Two white LED strips light the gel from the side walls of an imaging cabinet, one on each wall. Please design the holder; the same piece should serve both sides, so 500 are needed a year.

The strip is a board 140 x 18 x 1.6 mm with two 3.2 mm holes, 45 mm apart on its centre line. It gives off about 3 W of heat and weighs a few grams.

The wall is upright steel, flat up to height 285 over the bench. The gel's centre lies 202 mm from the wall at height 120. Put the middle of the strip near height 264, close to the wall, and aim it at the gel. Strips must be replaceable from inside the cabinet, with access from the front of the board only.

From a strip about 11 mm off the wall, the gel's centre lies 191 mm across and 144 mm down, an angle of 37° below level. I lean the strip by 35°, so its axis meets the gel's plane about 15 mm past the centre.

One bend does it. An 18 mm foot lies on the wall, and a 30 mm leaf leans inward above it. The piece is symmetrical end to end, so it fits either wall.

It is 1.2 mm steel DC01, laser cut, bent, welded to the steel wall and then coated. The metal path also carries the 3 W into the wall.

At 150 mm long it supports the whole 140 mm board. Two 4.2 mm holes, 45 mm apart, take M3 clinch nuts on the back of the leaf, so a strip changes with two screws from the front.

The part in CadQuery (millimetres):

```python
"""Lamp bracket. Leans a lamp strip toward the gel.

x = 0 is the wall's face, with x into the cabinet; z = 0 is the bend, 250 over the bench.
"""

from math import cos, radians, sin, tan
import cadquery as cq

sheet = 1.2
clinch3 = 4.2
lamp_tilt = 35
strip_holes = (-22.5, 22.5)
strip_seat = 18


def turned(radius, angle):
    return radius * cos(radians(angle)), radius * sin(radians(angle))


x, z = turned(30, 90 - lamp_tilt)
dx, dz = turned(sheet, -lamp_tilt)
inner_z = -sheet * tan(radians(lamp_tilt / 2))

bracket = (
    cq.Workplane("XZ")
    .polyline([(x, z), (0, 0), (0, -18), (sheet, -18), (sheet, inner_z), (x + dx, z + dz)])
    .close()
    .extrude(75, both=True)
)

# inside radius of the bend is the sheet thickness
bracket = bracket.edges(cq.selectors.NearestToPointSelector((0, 0, 0))).fillet(2 * sheet)
bracket = bracket.edges(cq.selectors.NearestToPointSelector((sheet, 0, inner_z))).fillet(sheet)

# Holes through the leaning leaf
holes = (
    cq.Workplane("YZ", origin=(sheet, 0, strip_seat))
    .pushPoints([(y, 0) for y in strip_holes])
    .circle(clinch3 / 2)
    .extrude(2, both=True)
    .rotate((0, 0, 0), (0, 1, 0), lamp_tilt)
)

result = bracket.cut(holes)
```
